- Front wheel of a rubber track; the belt turns round it.
- Datum: the wheel's axis and the belt's middle plane.
- The axis is 103 mm above the ground. The belt is 25 mm thick from its inner face to the tread.
- Two rows of guide horns stand on the belt's inner face, 18 mm high, from 7 to 18 mm each side of the middle.
- The wheel runs between fork cheeks 89 mm apart.
- Axle 15 mm, fixed, with a 19 mm collar that holds two sealed 6202 bearings (15 × 35 × 11) 40 mm apart.
- Load: 2.5 kN radial, with side thrust from turning on slopes. Speed 80 rpm.
- Mud, sand, water. The machine is close to its weight limit.
- 400 a year.

The belt's height gives the radius: 103 − 25 = 78 mm, so the wheel is 156 mm in diameter. I turn it in one piece from 6061 bar and anodise it. It comes to about 1.6 kg, where steel would be 4.7.

The belt runs on two rims with a 40 mm groove between them, which leaves 2 mm beside the horns. I cut the groove far deeper than the horns need, down to a 50 mm waist, and dish both ends. What remains is two webs 11 mm thick, directly over the bearings, and the rims. The overall width of 86 mm leaves 1.5 mm to each cheek.

Here the outer rings turn under a load that stands still, so they would creep in a loose seat. The seats are 34.98 mm, an N7 press fit. Each has a shoulder that is relieved to 26 mm, which clears the inner ring. It reaches about 2 mm in over the seal, but the seal lies some 0.3 mm below the ring's face, so the shoulder meets the outer ring only. The second seat is bored in soft jaws to keep it in line with the first.

CAD program (CadQuery, mm):

```python
"""Idler."""

import math
import cadquery as cq

IDLER_D = 156
ROLLER_D = 64
WHEELS = {  # diameter, half width, place of a bearing's outer face, diameters of the waist under the horns and of the recess
    "Roller": (ROLLER_D, 38, 38, 26, 0),
    "Idler": (IDLER_D, 43, 31, 50, 136),
}
WHEEL_SEAT, WHEEL_BEARING_W, GROOVE_HALF, WHEEL_BORE, RELIEF_D, RELIEF_L = 34.98, 11, 20, 21, 26, 2  # N7 for a 6202, whose outer ring turns


def chamfered(corners):
    """The corners (r, z) of a turned outline; a third number breaks that corner."""
    points = []
    for before, corner, after in zip(corners[-1:] + corners, corners, corners[1:] + corners[:1]):
        if len(corner) == 2:
            points.append(corner)
            continue
        for other in (before, after):
            t = corner[2] / math.dist(corner[:2], other[:2])
            points.append(tuple(round(corner[i] + (other[i] - corner[i]) * t, 3) for i in (0, 1)))
    return points


def half_section(corners):
    return cq.Workplane("XZ").polyline(chamfered(corners)).close()


def both_halves(upper):
    return upper + [(c[0], -c[1], *c[2:]) for c in upper[::-1]]


def bearing_shoulder(name):
    return WHEELS[name][2] - WHEEL_BEARING_W


def wheel_outline(name):
    """A groove for the horns, and at each end a seat for a 6202, whose shoulder meets the outer ring only."""
    d, half, face, waist, recess = WHEELS[name]
    shoulder = bearing_shoulder(name)
    seat = [(WHEEL_BORE / 2, shoulder - RELIEF_L), (RELIEF_D / 2, shoulder - RELIEF_L), (RELIEF_D / 2, shoulder), (WHEEL_SEAT / 2, shoulder), (WHEEL_SEAT / 2, face, 0.5)]
    dish = [(recess / 2 - 5, face), (recess / 2, half)] if recess else []
    return both_halves(seat + dish + [(d / 2, half, 2), (d / 2, GROOVE_HALF), (waist / 2, GROOVE_HALF)])


name = "Idler"

result = half_section(wheel_outline(name)).revolve(360, (0, 0, 0), (0, 1, 0))
```
